Two tower halves of a plate-handling robot stand 156 mm apart, with an arm that rises between them. This part ties their tops together and closes them. The datum is the rotation axis, x along the arm.

The posts end in M5 threads at x = ±50 mm, with y = 110 and 134 on one side and y = -94 and -118 on the other. M3 nuts of the inner walls lie at (±76, ±89). The curved covers have a radius of 105 mm about y = ±62 and flat edges at x = ±100; their ends should be hidden. The arm's end blocks rise past the part beyond x = ±115.

At (14, 82) a rubber buffer with an M4 stud hangs below, on a 2 mm spacer that leaves 4 mm of stud. An arm of 3.1 kg may strike it at 0.75 m/s. We build 150 a year.

One flat plate does all three jobs: it ties the posts, closes the halves and holds the buffer. I take 4.76 mm 6061-T6. An M5 countersink is 2.85 mm deep and leaves 1.9 mm under it, and the buffer's stud finds its full 4 mm of thread without a nut.

The outline repeats the covers with 1 mm of overhang: arcs of 106 mm radius about y = ±62 and straight sides at x = ±101. That makes 336 x 202 mm, and leaves 14 mm to the limit for the arm's end blocks. The upper edge is rounded to 2 mm, as it is the edge that hands meet.

Eight M5 and four M3 screws are countersunk, so the top stays flat. The blank is laser-cut, then milled round its edge and drilled.

The part in build123d (millimetres):

```python
"""Top plate."""

from build123d import *

TOP_T = 4.76
TOP_OVER = 1
COVER_R = 105
COVER_Y = 62
COVER_X = 100
TAB_X = 76
TAB_HOLE = 89
SPINE_W = 112
SPINE_D = 36
SPINE_BOSS = 12
LIFT_SPINE_Y = 104
PLAIN_SPINE_Y = 88
RAIL_X = 14
TOP_BUFFER_AT = (RAIL_X, 82)
CLEAR = {1.6: 1.8, 2: 2.4, 2.5: 2.9, 3: 3.4, 4: 4.5, 5: 5.5, 6: 6.6}
SUNK_HEAD = {1.6: (3, 0.9), 2: (4.48, 1.3), 3: (6.72, 2), 4: (8.96, 2.5), 5: (11.2, 3)}
DOWN = (Align.CENTER, Align.CENTER, Align.MAX)
Z = Vector(0, 0, 1)


def corners(x, y, at=(0, 0)):
    return [(at[0] + i * x, at[1] + j * y) for i in (1, -1) for j in (1, -1)]


def facing(way, points, z=None):
    """Places whose z axis points that way; flat points lie at the height z."""
    return [Location(Plane((*p, z) if len(p) == 2 else p, z_dir=way)) for p in points]


def drilled(places, d, deep):
    with Locations(*places):
        Cylinder(d / 2, deep, align=DOWN, mode=Mode.SUBTRACT)


def countersunk(places, d, through):
    drilled(places, CLEAR[d], through)
    with Locations(*places):
        Cone(CLEAR[d] / 2, SUNK_HEAD[d][0] / 2, (SUNK_HEAD[d][0] - CLEAR[d]) / 2, align=DOWN, mode=Mode.SUBTRACT)


SPINE_HOLES = [(s * (SPINE_W - SPINE_BOSS) / 2, y) for s in (1, -1) for y in (SPINE_BOSS / 2, SPINE_D - SPINE_BOSS / 2)]
SPINE_SCREWS = [(x, s * (y0 + y)) for s, y0 in ((1, LIFT_SPINE_Y), (-1, PLAIN_SPINE_Y)) for x, y in SPINE_HOLES]
TAB_SCREWS = corners(TAB_X, TAB_HOLE)

r, x = COVER_R + TOP_OVER, COVER_X + TOP_OVER
with BuildPart() as plate:
    with BuildSketch():
        SlotCenterToCenter(2 * COVER_Y, 2 * r, rotation=90)
        Rectangle(2 * x, 400, mode=Mode.INTERSECT)
    extrude(amount=TOP_T)
    fillet(plate.edges().group_by(Axis.Z)[-1], 2)
    countersunk(facing(Z, SPINE_SCREWS, TOP_T), 5, TOP_T)
    countersunk(facing(Z, TAB_SCREWS, TOP_T), 3, TOP_T)
    drilled(facing(Z, [TOP_BUFFER_AT], TOP_T), 4, TOP_T)

result = plate.part
```
